Under a drone's flat body, this piece holds the top of one 25 mm leg tube, which leans 22° from the vertical with its foot outward. Take as datum the point where the tube's axis meets the body's underside. The tube's end stops 7 mm down the axis. M3 screws can reach threads above the body at x = ±20 mm, at 10 mm inboard and at 21.5 mm outboard; a box wall stands 27 mm inboard. A hard landing brings 240 N up the tube and about 30 N m that tips the piece inboard or outboard. The tube must come out for repair by loosening one screw. 800 a year, for outdoor use.

A flange and a leaning barrel in one piece avoid a joint where the moment is highest. It is milled from 6061, with the barrel cut on a fixture set at 22°.

The flange is 3 mm thick, 50 mm wide and about 43 mm long. Its four screws stand in two rows 31.5 mm apart to resist the tipping, and its inboard edge is cut parallel to the tube, well clear of the box. A wedge-shaped boss 29 mm wide joins it to the barrel.

The barrel is 28 mm outside and ends 42 mm down the axis. Its bore, 25.1 mm, takes 35 mm of tube. Above that it narrows to 23 mm, leaving a shoulder that bears the landing push and saving mass.

A 1.2 mm slit, cut with a 50 mm saw, opens the barrel's lower end. One M3 screw through an outboard lug, where a key can reach it, closes the slit on the tube. The centre of a 40 mm saw, cutting as deep, would pass only 6.5 mm beyond the lug's end, which leaves 13 mm for the arbor's collar, too little round that saw's 10 mm bore. The 50 mm saw leaves 23 mm for the collar, and with its centre 37 mm down the axis it clears the boss under the flange by 0.5 mm.

CAD program (build123d, mm):

```python
"""Leg socket. A flange under the body, and a slit barrel that leans out from it."""

import math
from build123d import *

TUBE_PLAY = 0.1  # tubes keep their stock size, and their seats are bored so much over
LEAD_IN, SLIT = 0.5, 1.2
CLEAR = {3: 3.4, 4: 4.5}
BLEND = 4.2
SAW_DIP = 3
LEG_D = 25
LEG_LEAN = 22
FITTING_D, BOSS_W, LUG_W, LIGHTENING_D = 28, 29, 10, 23
SOCKET_L, SOCKET_SEAT, SOCKET_BOSS, SOCKET_PINCH, SOCKET_LUG = 42, 7, 14, (19, 36.5), 23
FLANGE_W, FLANGE_T, FLANGE_OUT, FLANGE_R, FLANGE_SCREW_X, FLANGE_SCREWS_Y = 50, 3, 27, 4, 20, (-10, 21.5)
SOCKET_SAW_D, SOCKET_SLIT_END, SOCKET_LUG_L = 50, 37, 11  # the saw's collar passes the lug, and its rim the boss
DOWN = (Align.CENTER, Align.CENTER, Align.MAX)
FACING = {"+X": Rot(0, 90, 0), "-X": Rot(0, -90, 0), "+Y": Rot(-90, 0, 0), "-Y": Rot(90, 0, 0), "+Z": Rot(0, 0, 0), "-Z": Rot(180, 0, 0)}
LEAN = Rot(LEG_LEAN, 0, 0)  # its z runs up a strut on the +y side


def at(x, y, z, facing):
    """A place on a face that looks that way."""
    return Pos(x, y, z) * FACING[facing]


def hole(d, depth, lead_in=0):
    Cylinder(d / 2, depth, align=DOWN, mode=Mode.SUBTRACT)
    if lead_in:
        Cone(d / 2, d / 2 + lead_in, lead_in, align=DOWN, mode=Mode.SUBTRACT)


def near(sketch, *points):
    return [sketch.sketch_local.vertices().sort_by_distance((*point, 0))[0] for point in points]


def lugged_ring(d, lug_w, reach, blend):
    """A circle with a lug that reaches along y, blended in."""
    foot = math.copysign(math.sqrt(d * d - lug_w * lug_w) / 2, reach)
    with BuildSketch() as outline:
        Circle(d / 2)
        with Locations((0, reach / 2)):
            Rectangle(lug_w, abs(reach))
        fillet(near(outline, (-lug_w / 2, foot), (lug_w / 2, foot)), blend)
    return outline.sketch


leaning = Plane(LEAN)
with BuildPart() as socket:
    with BuildSketch():
        with Locations((0, FLANGE_OUT)):
            RectangleRounded(FLANGE_W, 2 * FLANGE_OUT, FLANGE_R, align=(Align.CENTER, Align.MAX))
    extrude(amount=-FLANGE_T)
    with Locations((0, FLANGE_OUT, 0)):
        Box(BOSS_W, 2 * FLANGE_OUT, SOCKET_L, align=(Align.CENTER, Align.MAX, Align.MAX))
    split(bisect_by=leaning.offset(-SOCKET_BOSS), keep=Keep.TOP)
    split(bisect_by=Plane(leaning.from_local_coords((0, -BOSS_W / 2, 0)), z_dir=leaning.y_dir), keep=Keep.TOP)
    extrude(leaning.offset(-SOCKET_BOSS) * lugged_ring(FITTING_D, LUG_W, SOCKET_LUG, BLEND), SOCKET_BOSS - SOCKET_L)
    with Locations(LEAN):
        with Locations(at(0, 0, -SOCKET_L, "-Z")):
            hole(LEG_D + TUBE_PLAY, SOCKET_L - SOCKET_SEAT, LEAD_IN)
            hole(LIGHTENING_D, 2 * SOCKET_L)
        with Locations(at(LUG_W / 2, SOCKET_PINCH[0], -SOCKET_PINCH[1], "+X")):
            hole(CLEAR[3], LUG_W / 2)
            hole(3, LUG_W)
    with BuildSketch(Plane(LEAN * Rot(0, 90, 0))):
        with Locations((SOCKET_BOSS, BOSS_W / 2)):
            RectangleRounded(SOCKET_L - SOCKET_LUG_L - SOCKET_BOSS, SOCKET_LUG, BLEND, align=Align.MIN)
    extrude(amount=BOSS_W / 2, both=True, mode=Mode.SUBTRACT)
    with BuildSketch(Plane(LEAN * Rot(0, 90, 0))):
        with Locations((SOCKET_SLIT_END + SOCKET_L / 2, (LEG_D + SOCKET_SAW_D) / 2 - SAW_DIP)):
            SlotCenterToCenter(SOCKET_L, SOCKET_SAW_D)
    extrude(amount=SLIT / 2, both=True, mode=Mode.SUBTRACT)
    with Locations(*[(x, y) for x in (-FLANGE_SCREW_X, FLANGE_SCREW_X) for y in FLANGE_SCREWS_Y]):
        hole(CLEAR[3], FLANGE_T)

result = socket.part
```
